- A nylon rope stops a combat robot's throwing arm when it misses. This part holds the inner end of the cross bolt that carries the rope's lower eye.
- Datum: floor plate's top face, and the inner face of the upright bulkhead beside it.
- Bolt: M16 × 40, axis 34 mm above the plate, put in from the lug's side. The bulkhead has a plain 16.5 mm hole for its end.
- Rope eye: 18 mm rope on a bobbin 30 mm in diameter and 23 mm long, which must turn freely between lug and bulkhead.
- Load: 13 kN per rope, upward and up to 14° rearward, shared about equally by lug and bulkhead.
- Room: the shut arm passes 59 mm above the plate.
- Shock loads, indoors; the bolt must not need a nut.
- Quantity: 2 a year.

Without a nut, the lug itself has to be the thread. I make it 12 mm thick in S355 and tap it M16 right through, so the bolt goes through lug and bobbin into the bulkhead's plain hole. It must go in with thread locker: only its last 4 mm sits in the bulkhead, so if shocks backed it out by two turns, the lug would be left with the whole pull. Standing the lug's face 24 mm from the bulkhead leaves the 23 mm bobbin half a millimetre at each end.

The outline is laser-cut: a 17 mm radius round the bolt, widening to a 40 mm foot that is welded to the floor plate. The top is 51 mm above the plate, 8 mm below the arm.

Half the rope's pull is 6.5 kN. Beside the thread there is 9 mm of steel on each side, so 2 × 9 × 12 = 216 mm² carries 30 MPa. That leaves a good reserve for a shock load that is only estimated. The wide foot spreads the rearward part of the pull along the weld.

CAD program (CadQuery, mm):

```python
"""Tether lug. Stands on the floor plate beside a bulkhead; a bolt through both carries the bobbin for the tether's eye.

The origin is on the bolt's axis, at one face of the lug: x runs rearward, y up, z through the thickness. The floor plate's top is y = -34.
"""

import math
import cadquery as cq


def sin(degrees):
    return math.sin(math.radians(degrees))


def cos(degrees):
    return math.cos(math.radians(degrees))


def polar(radius, degrees, centre=(0, 0)):
    return centre[0] + radius * cos(degrees), centre[1] + radius * sin(degrees)


BASE_Z = 36
ANCHOR = (-200, 70)
ANCHOR_D = 16
ANCHOR_T = 12
ANCHOR_R = 17
ANCHOR_FOOT = 40

foot = BASE_Z - ANCHOR[1]

# Each flank's line crosses the round head at 7 degrees and again just below, where the flank begins.
x, y = polar(ANCHOR_R, 7)
lean = math.degrees(math.atan2(ANCHOR_FOOT / 2 - x, y - foot))
shoulder = 2 * lean - 7

lug = (
    cq.Workplane("XY")
    .moveTo(*polar(ANCHOR_R, shoulder))
    .threePointArc((0, ANCHOR_R), polar(ANCHOR_R, 180 - shoulder))
    .lineTo(-ANCHOR_FOOT / 2, foot)
    .lineTo(ANCHOR_FOOT / 2, foot)
    .close()
    .moveTo(0, 0)
    .circle(ANCHOR_D / 2)  # tapped M16
    .extrude(ANCHOR_T)
)

result = lug
```
